This part closes the top of a felling head's welded frame. Datum: the middle of the frame's front face, with x to the sides and y to the rear.

- It holds two upright knife-pivot bosses, 72 mm in diameter, at x ±178, y 62. Each is pulled outward with 49 kN.
- A fixed knife stands on top and wraps a circle of 324 mm radius, centred at y -330. Its foot has four M12 bolts on a 366 mm radius about that centre, 12° and 30° to each side of the y axis. Branches press it down with 25 kN.
- The stem must pass inside that circle.
- Below, a front plate at y 0 to 12 meets the deck from x -45 to 105, with a 20 mm web behind it at x 0, back to y 60. Side walls at x ±213 to ±225 start at y 228, and a back wall stands at y 292 to 302.
- Brackets butt against its sides at x ±236, y 72 to 97.
- Two 6 mm cables rise at x ±135, y 210.
- Outdoors; 300 a year.

The two bosses pull apart with 49 kN, so the deck is first of all a tie between them. I use 15 mm S355 plate, laser cut. The program still leaves every edge sharp: before the deck is made, its free edges, the slot's included, need a 0.5 mm chamfer to spare hands, cables and paint.

The front edge is cut to the knife's 324 mm radius, which keeps the deck out of the stem's way and puts steel right under the knife's foot. The 25 kN then goes down into the frame, and the bolts, in 13.5 mm holes, only locate and hold.

One slot, 290 by 90 mm, passes both cables and saves weight. It starts at y 155, which leaves a strip 161 mm wide at the middle between slot and front edge, almost centred on the bosses. That strip alone carries 49,000 / (161 × 15) = 20 MPa.

The boss holes are 72.4 mm, for an easy fit before welding. The sides run out to ±236 mm to meet the brackets, and so overhang the walls by 11 mm, room for a fillet weld.

CAD program (FreeCAD, mm):

```python
"""Top deck."""

import FreeCAD as App
import Part
from FreeCAD import Vector
from math import cos, radians, sin

SIDES = (-1, 1)


def polar(r, angle, about=(0, 0)):
    return about[0] + r * cos(radians(angle)), about[1] + r * sin(radians(angle))


SKIN_T = 10
PLATE_T = 15
WELD_GAP = 0.4
CLEAR = {3: 3.4, 4: 4.5, 5: 5.5, 6: 6.6, 8: 9, 10: 11, 12: 13.5, 16: 17.5}
BACK_Y = 292
FRAME_X = 236
THROAT_R = 324  # the fixed knives wrap a 650 stem
TOP_KNIFE_AT = (0, -330)
TOP_KNIFE_SCREWS = [polar(366, a, TOP_KNIFE_AT) for a in (60, 78, 102, 120)]
KNIFE_HUB_D = 72
UPPER_AT = (178, 62)


def outline(*corners):
    """A plate through corners (x, y, r), each rounded to its radius r."""
    points = [Vector(x, y, 0) for x, y, r in corners]
    plate = Part.Face(Part.makePolygon(points + points[:1])).extrude(Vector(0, 0, PLATE_T))
    for x, y, r in corners:
        middle = Vector(x, y, PLATE_T / 2)
        plate = plate.makeFillet(r, [e for e in plate.Edges if e.CenterOfMass.distanceToPoint(middle) < 1e-3])
    return plate


def both(*half):
    """Corners of a right half, followed by their mirror images."""
    return [*half, *((-c[0], *c[1:]) for c in reversed(half) if c[0])]


def slot(a, b, r):
    """Two equal circ**ends** at a and b, level with each other, and the straight flanks between them."""
    (ax, y), (bx, _) = a, b
    low_a, high_a = Vector(ax, y - r, 0), Vector(ax, y + r, 0)
    low_b, high_b = Vector(bx, y - r, 0), Vector(bx, y + r, 0)
    wire = Part.Wire([
        Part.LineSegment(low_a, low_b).toShape(),
        Part.Arc(low_b, Vector(bx + r, y, 0), high_b).toShape(),
        Part.LineSegment(high_b, high_a).toShape(),
        Part.Arc(high_a, Vector(ax - r, y, 0), low_a).toShape(),
    ])
    return Part.Face(wire).extrude(Vector(0, 0, PLATE_T))


def holes(d, *points):
    return [Part.makeCylinder(d / 2, PLATE_T, Vector(x, y, 0)) for x, y in points]


def pair(point):
    return [(s * point[0], *point[1:]) for s in SIDES]


def make_top_deck():
    deck = outline(*both((215, -102, 6), (FRAME_X, -78, 12), (FRAME_X, BACK_Y + SKIN_T, 10)))
    cuts = holes(2 * THROAT_R, TOP_KNIFE_AT)
    cuts += holes(KNIFE_HUB_D + WELD_GAP, *pair(UPPER_AT))
    cuts += holes(CLEAR[12], *TOP_KNIFE_SCREWS)
    cuts.append(slot((-100, 200), (100, 200), 45))  # cable way
    return deck.cut(cuts).removeSplitter()


result = make_top_deck()
Part.show(result)
```
